This is the cover and load deck of a low tape-following cart. It lifts off upwards and lies on a frame whose top is 211 mm above the floor: rails 380 mm apart and cross members at most 180 mm apart. It carries 200 kg, evenly spread. Front and rear are closed by upright panels 534 mm wide, with outer faces 720 mm apart and lower edges 30 mm up. The front one's top edge is only 153.5 mm above the floor. Between it and the deck sit three 22 mm panel controls that a standing person can see and hit. The largest has a head 42 mm across whose rim stands 25 mm off its face, and nothing may rise above the deck. Hands touch all the edges, and the piece is too big for our deburring drum. 200 a year.

Deck, sides and front slope come from one blank of 2 mm DC01, cut by laser and folded, so no seam crosses the load area. Two hundred kilos over the deck is 0.0054 MPa. Across 180 mm between members that bends the sheet to about 0.0054 × 180²/(2 × 2²) = 22 MPa.

The sides stand 540 apart outside, which leaves 1 mm beside each end panel. The front slopes at 50 degrees over a 48 mm run, so the controls face up and forward. They sit 42 mm down the slope, and there the largest head's upper rim comes just level with the deck.

The slope fits between the sides with a 0.3 mm seam. Where two bends would meet at each front corner, the side bends end in a relief so that the sheet can fold. The outline's cut edges are all broken by 0.3, those in the two reliefs too. Hands reach these as well, and left as the laser cuts them they would be sharp at both front corners. They are broken with a needle file on the flat blank before it is folded, while both its faces lie open to the file. The program shows the reliefs' edges plain, so the drawing carries this step as a note.

The part in build123d (millimetres):

```python
"""Shell. Deck, sides and front slope from one blank. Origin: on the floor under the middle."""

import math
from build123d import *

WIDTH, LENGTH = 540, 720
SKIRT_Z, DECK_Z = 30, 213
SLOPE_RUN, SLOPE_ANGLE = 48, 50
SKIN = 2  # thickness of the sheet
SKIN_RADIUS = 2  # inside radius of the shell's crisp edges
SEAM = 0.3  # between the shell's own flanges
EDGE_BREAK = 0.3  # on the cut edges that a hand meets, where a piece is too large for the tumbler
END_Y = LENGTH / 2
SLOPE_LENGTH = SLOPE_RUN / math.cos(math.radians(SLOPE_ANGLE))
KNEE_Z = DECK_Z - SLOPE_RUN * math.tan(math.radians(SLOPE_ANGLE))
CONTROL_PITCH, CONTROL_DOWN, CONTROL_HOLE = 72, 42, 22.3  # holes to IEC 60947-5-1


def bent(plane, points, t, r):
    """The section of a sheet, t thick, whose middle runs through the points, with inside radius r."""
    line = [Vector(p) for p in points]
    ways = [(b - a).normalized() for a, b in zip(line, line[1:])]
    lefts = [Vector(-w.Y, w.X) for w in ways]
    mitres = [lefts[0], *((a + b) / (1 + a.dot(b)) for a, b in zip(lefts, lefts[1:])), lefts[-1]]
    left, right = ([p + m * way * t / 2 for p, m in zip(line, mitres)] for way in (1, -1))
    with BuildSketch(plane) as section:
        Polygon(*left, *right[::-1], align=None)
        for k in range(1, len(line) - 1):
            inner, outer = (left[k], right[k]) if ways[k - 1].cross(ways[k]).Z > 0 else (right[k], left[k])
            fillet(section.vertices().sort_by_distance(inner)[0], r)
            fillet(section.vertices().sort_by_distance(outer)[0], r + t)
    return section.sketch


def cut_edges(sheet):
    """The edges that the cut leaves round both faces of a sheet, followed over its bends."""
    faces = sheet.faces().sort_by(SortBy.AREA)
    skin, found = list(faces[-2:]), ShapeList()
    for face in skin:
        for edge in face.edges():
            beside = next(f for f in faces if f != face and edge in f.edges())
            if beside.normal_at(edge @ 0.5).dot(face.normal_at(edge @ 0.5)) < 0.99:
                found.append(edge)
            elif beside not in skin:
                skin.append(beside)
    return found


SLOPE = Plane(Pos(0, SLOPE_RUN - END_Y, DECK_Z) * Rot(SLOPE_ANGLE, 0, 0))
deburred = True

side, top, brow, outer = (WIDTH - SKIN) / 2, DECK_Z - SKIN / 2, SLOPE_RUN - END_Y, SKIN + SKIN_RADIUS
setback = outer * math.tan(math.radians(SLOPE_ANGLE / 2))
knee = SLOPE.from_local_coords((0, -SLOPE_LENGTH, -SKIN / 2))
with BuildPart() as shell:
    extrude(bent(Plane.XZ, [(-side, SKIRT_Z), (-side, top), (side, top), (side, SKIRT_Z)], SKIN, SKIN_RADIUS), END_Y, both=True)
    with BuildSketch(Plane.YZ):
        Polygon((-END_Y, SKIRT_Z), (END_Y, SKIRT_Z), (END_Y, DECK_Z), (brow + setback, DECK_Z), (brow + setback, DECK_Z - outer),
                (brow - outer / math.tan(math.radians(SLOPE_ANGLE)), DECK_Z - outer), (-END_Y, KNEE_Z), align=None)
    extrude(amount=WIDTH, both=True, mode=Mode.INTERSECT)
    corner = brow + SKIN / 2 * math.tan(math.radians(SLOPE_ANGLE / 2))
    extrude(bent(Plane.YZ, [(0, top), (corner, top), (knee.Y, knee.Z)], SKIN, SKIN_RADIUS), WIDTH / 2 - outer, both=True)
    with BuildSketch(SLOPE):  # below its bend the slope widens to meet the sides
        with Locations((0, -SLOPE_LENGTH)):
            Rectangle(WIDTH - 2 * (SKIN + SEAM), SLOPE_LENGTH - 2 * setback, align=(Align.CENTER, Align.MIN))
    extrude(amount=-SKIN)
    if deburred:  # all round; the two bend reliefs, plain here, are broken by as much with a needle file on the flat blank
        chamfer([edge for edge in cut_edges(shell.part) if edge.center().Y > 0 or edge.center().Z < DECK_Z - 2 * outer], EDGE_BREAK)
    with BuildSketch(SLOPE):
        with Locations(*[(k * CONTROL_PITCH, -CONTROL_DOWN) for k in (-1, 0, 1)]):
            Circle(CONTROL_HOLE / 2)
    extrude(amount=-SKIN, mode=Mode.SUBTRACT)

result = shell.part
```
